Behind a robot-borne extruder two upright rails join the back plate, which is fixed to the robot, to the front plate, which carries the machine. Design the rail; both are the same.

Heights are from the tool flange's axis, sideways sizes from the middle. The back plate has M8 threads at heights ±95, 117.5 mm to each side. The front plate has 9 mm holes opposite, is 8 mm thick and runs from −190 to 465; it should be backed over that whole height. Screw heads stand 10 mm off the back plate and reach 88 mm sideways, so stay outside them.

The extruder weighs 35 kg, centred about 115 mm ahead of the back plate, and is shaken at up to 2 g. Users will want to hang lines and small fittings anywhere along the rail. 800 a year.

Fittings at any height call for a slotted rail, and stock 45 × 45 mm extrusion with 10 mm slots has one on each side. 6063-T6 keeps the weight off the robot's wrist.

The length is 675 mm, from −205 to 470, so the front plate is backed from end to end. With the rail's middle 117.5 mm out, its inner side is at 95 mm, clear of the screw heads, and 45 mm of depth clears their height.

Two 9 mm holes at heights ±95 go through the core from slot to slot. M8 screws pass through front plate and rail into the back plate, so one screw clamps all three.

The load is small: 35 kg at 2 g, 115 mm out, makes 79 Nm. Over 190 mm and two rails that is about 210 N a screw.

The work is two saw cuts and two drillings. The slots guide the drill to the middle.

The model, in OpenSCAD:

```openscad
// Tool profile. z is the height from the tool flange's axis; x and y are from the rail's own middle, which stands 117.5 to the side.

$fn = 96;
eps = 0.01;

CLEAR_8 = 9;

FRAME_LOW = -205;
FRAME_TOP = 470;
FRAME_SCREW_APART = 190;
SLOT = [[22.5, -22.5], [22.5, -5], [17, -5], [17, -10], [14, -10], [10, -6], [10, 6], [14, 10], [17, 10], [17, 5], [22.5, 5]];  // 45 x 45 profile, slot 10
PROFILE_SECTION = [for (t = [[1, 0], [0, 1], [-1, 0], [0, -1]], p = SLOT)
    [p[0] * t[0] - p[1] * t[1], p[0] * t[1] + p[1] * t[0]]];
PROFILE_CORE = 10;
SLOT_FLOOR = 10;

module profile() {
    translate([0, 0, FRAME_LOW])
        linear_extrude(FRAME_TOP - FRAME_LOW)
            difference() {
                polygon(PROFILE_SECTION);
                circle(d = PROFILE_CORE);
            }
}

// Screw holes from slot to slot
module profile_cuts() {
    for (s = [-1, 1])
        translate([0, 0, s * FRAME_SCREW_APART / 2])
            rotate([0, 90, 0])
                cylinder(d = CLEAR_8, h = 2 * (SLOT_FLOOR + eps), center = true);
}

difference() {
    profile();
    profile_cuts();
}
```
